Background: a toy robot has very thin arms and needs simple hands without fingers.

- Each arm is a PETG rod, 1.6 × 1.6 mm, its two upper long edges rounded to 0.7 mm and its two lower ones bevelled by 0.32 mm, cut square at its end. The middle of that end is the datum, and the hand continues the arm's line.
- The arm itself bends under about 1.4 N at the hand's far end, 18 mm from the shoulder. The joint between hand and arm should hold until then.
- The hand may be turned about the arm's axis, so that each side has its own pose.
- Seen from 1 m, it should be clearly wider than the arm.
- Joined by hand with a 3D pen.
- 10,000 a year.

The hand is a flat, rounded paddle drawn in PETG, which welds to the arm.

It is 4.4 mm wide, almost three times the arm, and 5.5 mm long. At 1.6 mm it is as thick as the arm, so their middles line up however the hand is turned, and a weld can run round the joint.

The root is cut flat and is 2.9 mm wide there, which covers the end of the arm and leaves a shoulder on both sides for the weld. When the arm gives way at 1.4 N, the joint sees 1.4 × 5.5 = 7.7 N mm. On the arm's own section, with a modulus of 0.51 mm³, that is 15 MPa, less than a third of what PETG bears before it yields.

The upper edge is rounded to 0.75 mm.

The part in build123d (millimetres):

```python
"""Mitten. It lies flat side down on z = 0 and runs from its root along +X; the middle of the arm's end is at (0, 0, 0.8)."""

import math
from build123d import *

BEAD_GAP = 0.1
BEAD_R = 0.75
CORNER_R = 0.8
GROOVE = 0.5
BROWN_ARM = (1.6, 12.5)
MITTEN = (6, 4.4)


def polar(radius, angle, about=(0, 0)):
    return (about[0] + radius * math.cos(math.radians(angle)), about[1] + radius * math.sin(math.radians(angle)))


def level(z):
    return Plane.XY.offset(z)


def top_edges(builder):
    return builder.edges().group_by(Axis.Z)[-1]


def rounded_outline(corners, z=0):
    """A polygon through corners (x, y, radius)."""
    with BuildSketch(level(z)) as outline:
        with BuildLine():
            FilletPolyline(*(corner[:2] for corner in corners), radius=[corner[2] for corner in corners], close=True)
        make_face()
    return outline.sketch


def box(size, at=(0, 0), radius=CORNER_R):
    """The corners (x, y, radius) of a rectangle, anticlockwise."""
    return [(at[0] + i * size[0] / 2, at[1] + j * size[1] / 2, radius) for i, j in ((-1, -1), (1, -1), (1, 1), (-1, 1))]


def oval(size, at=(0, 0)):
    return box(size, at, min(size) / 2 - BEAD_GAP)


def raised(outline, height, radius):
    """An outline laid down to this height, its upper edges run round."""
    with BuildPart() as bead:
        extrude(outline, height, dir=(0, 0, 1))
        fillet(top_edges(bead), radius)
    return bead.part


def trimmed(piece, *planes):
    """A piece cut square where it is welded on: each plane as a point and the bearing in which the piece stays."""
    with BuildPart() as kept:
        add(piece)
        for at, way in planes:
            split(bisect_by=Plane((*at, 0), z_dir=(*polar(1, way), 0)))
    return kept.part


result = trimmed(raised(rounded_outline(oval(MITTEN, (MITTEN[0] / 2 - GROOVE, 0))), BROWN_ARM[0], BEAD_R), ((0, 0), 0))
```
